Please design the pull for a 1 kg power module that slides out of a rack switch. A technician may yank it with 200 N while the module is still locked, and it must not stay bent.

It mounts on a 1 mm steel panel, 40 mm high, through two 3.4 mm holes placed one above the other, 5.7 and 34.2 mm above the panel's lower edge. They are reached from behind. Seen from the front, a fan's screw heads come within 8 mm to the left of the holes' centreline, and an inlet flange within 8 mm to the right. Nothing may project more than 35 mm from the panel or pass its upper or lower edge. At least one finger must fit behind the grip. It is handled with bare hands, indoors. We need 20,000 a year.

A U of round rod fits the narrow strip between fan and inlet and has no sharp edges. I use 5 mm S235 steel, cut, bent, drilled and tapped, then polished and chromed for bare hands.

The rod size follows from the pull. Treated as a simple beam over the 28.5 mm between the holes, 200 N gives 1,425 N·mm and 116 MPa, half the yield. A 4 mm rod would reach 227 MPa, almost at yield, and leave only 0.5 mm of wall round an M3 thread. Here the wall is 1 mm.

Each end is tapped M3, 8 mm deep, for a screw from behind the panel; 100 N on each is only 20 MPa in the thread's core. The grip's centreline stands 23.5 mm out, so there is a gap 21 mm deep and 23.5 mm high for the finger, and the handle projects 26 mm. The bends have a 6.5 mm centreline radius, over one rod diameter.

CAD program (OpenSCAD, mm):

```openscad
// Handle.

$fn = 96;

ROD = 5;
HANDLE_ZS = [5.7, 34.2];
HANDLE_REACH = 23.5;
HANDLE_R = 6.5;
HANDLE_TAP = 8;
HANDLE_DRILL = 10;
eps = 0.01;

z0 = HANDLE_ZS[0];
z1 = HANDLE_ZS[1];
leg = HANDLE_REACH - HANDLE_R;

// quarter bend about the origin, starting at angle a
module bend(a) {
    rotate(a)
        rotate_extrude(angle = 90)
            translate([HANDLE_R, 0])
                circle(d = ROD);
}

// drawn flat: x is the reach, y the height
module handle() {
    for (z = HANDLE_ZS)
        translate([-leg - eps, z, 0])
            rotate([0, 90, 0])
                cylinder(d = ROD, h = leg + eps);

    translate([-leg, z0 + HANDLE_R, 0]) bend(180);
    translate([-leg, z1 - HANDLE_R, 0]) bend(90);

    translate([-HANDLE_REACH, z0 + HANDLE_R - eps, 0])
        rotate([-90, 0, 0])
            cylinder(d = ROD, h = z1 - z0 - 2 * HANDLE_R + 2 * eps);
}

module end_hole(r, depth) {
    translate([-depth, 0, 0])
        rotate([0, 90, 0])
            cylinder(r = r, h = depth + eps);
}

rotate([90, 0, 90])
    difference() {
        handle();

        // M3 in each end
        for (z = HANDLE_ZS)
            translate([0, z, 0]) {
                end_hole(1.5, HANDLE_TAP);
                end_hole(1.25, HANDLE_DRILL);
            }
    }
```
